- Seals the joint between a robot's upper arm and the cover over its elbow drive. There is one cover on each side of the arm: 2,000 gaskets a year.
- Datum: elbow axis, y up, mm. Both joint faces are flat and milled.
- The joint outline is the band round four circles: R58 at (0, 0), R46 at (0, -115), R35 at (±14, -124).
- Cover rim: about 3.5 wide, its outer edge 0.6 inside this outline.
- Five M4 screws: (0, 48), (±45, -51), (±37, -127), through bosses about 13 wide at the joint.
- Closed gap: 0.5.
- Dust outside (IP40), some belt dust and grease inside. The cover comes off for service.

A flat joint with a known gap suits a gasket cut from sheet. NBR stands the grease, and a steel-rule die cuts band and holes in one stroke.

The sheet is 0.6 thick and is squeezed to 0.5, or by 17 %.

The band runs from 0.5 to 4.5 inside the joint outline. It is 4 wide and covers the whole rim of 3.5, standing only 0.1 proud of its outer edge.

Each screw has a Ø17 eye with a 4.5 hole. The eyes cover the boss faces, so every boss is clamped on the same thickness as the rim and the cover isn't bent. They also hold the limp band in place while the cover goes on.

The outline is symmetrical about the arm's middle, so one gasket fits both sides.

The part in OpenSCAD (millimetres):

```openscad
// Arm gasket.

$fn = 240;

GASKET_SHEET = 0.6;
CLEARANCE = 4.5;  // M4
TINE = [[0, 0, 58], [-14, -124, 35], [0, -115, 46], [14, -124, 35]];  // x, y, radius
ARM_COVER_HOLES = [[0, 48], [-45, -51], [45, -51], [-37, -127], [37, -127]];
BOSS_RADIUS = 8.5;
eps = 0.01;

// The outline that a band takes round discs (x, y, radius)
module band(discs, grow = 0) {
    hull()
        for (disc = discs)
            translate([disc[0], disc[1]])
                circle(r = disc[2] + grow);
}

module discs_at(points, r) {
    for (p = points)
        translate(p)
            circle(r = r);
}

module window() {
    difference() {
        band(TINE, -4.5);
        discs_at(ARM_COVER_HOLES, BOSS_RADIUS);
    }
}

linear_extrude(height = GASKET_SHEET)
    difference() {
        band(TINE, -0.5);
        window();
        discs_at(ARM_COVER_HOLES, CLEARANCE / 2);
    }
```
